A heavy carrier is lifted by jacks at the ends of two cross girders. This part is one of the two upright walls of such a girder.

Datum: the girder's middle, and the top face of its lower flange.
- The upper flange lies 230 mm above the lower one. The lower flange ends 1,150 mm from the middle.
- A jack stands at 1,023 mm on each side and pushes up with 80 kN; both walls share it. Its 160 mm barrel stands between the walls, whose middles are 190 mm apart.
- The vehicle's main beams butt against some of these walls from 280 to 430 mm on each side.
- Hoses pass at 150 mm on each side, 115 mm up, through edge rings for a 120 mm hole.
- A spanner must get in at 620 and 853 mm on each side.
- Indoor use; 48 a year.

Between the main beam and the jack the wall works mainly in shear; the flanges take most of the bending. Each wall carries 40 kN.

I cut it from 10 mm S355 plate by laser, 2,276 x 230 mm. It ends 12 mm short of the lower flange's end, which leaves a land for the weld. All six openings are 120 mm holes at mid-height, where bending stress is lowest, so hose ways and spanner ways share one size. At a hole 110 mm of height remains: 40,000 / (110 x 10) = 36 MPa on average, low for S355 even with the peak beside the hole. The holes at 150 and 620 mm end 70 and 130 mm clear of the main beams' seats, so those welds run on whole plate.

The outline is symmetrical, so one drawing serves every position.

The part in CadQuery (millimetres):

```python
"""Jack beam web, drawn flat: x runs along the girder from its middle, y up from the floor; the lower flange's top face lies at y = 265."""

import cadquery as cq

HOSE_HOLE = (150, 380, 120)  # way for the hoses: x, y, diameter
BEAM_Z = 245
BEAM = (150, 250, 8)
BEAM_TOP = BEAM_Z + BEAM[1]
PLATE = 20
WEB = 10
JACK_X = 1023
DROP_X = 170  # inboard of the jack, where the rod side's hose comes down


def both_sides(points):
    """The outline whose right half is given."""
    return [*points, *[(-p[0], *p[1:]) for p in reversed(points)]]


def make_jack_beam_web():
    return (
        cq.Workplane("XY")
        .polyline(both_sides([(JACK_X + 115, BEAM_Z + PLATE), (JACK_X + 115, BEAM_TOP)]))
        .close()
        .extrude(WEB / 2, both=True)
        .pushPoints(both_sides([(x, HOSE_HOLE[1]) for x in (HOSE_HOLE[0], 620, JACK_X - DROP_X)]))  # the outer ones admit a spanner
        .circle(HOSE_HOLE[2] / 2)
        .cutThruAll(both=True) if False else
        cq.Workplane("XY")
        .polyline(both_sides([(JACK_X + 115, BEAM_Z + PLATE), (JACK_X + 115, BEAM_TOP)]))
        .close()
        .extrude(WEB / 2, both=True)
        .cut(
            cq.Workplane("XY")
            .pushPoints(both_sides([(x, HOSE_HOLE[1]) for x in (HOSE_HOLE[0], 620, JACK_X - DROP_X)]))  # the outer ones admit a spanner
            .circle(HOSE_HOLE[2] / 2)
            .extrude(WEB, both=True)
        )
    )


result = make_jack_beam_web()
```
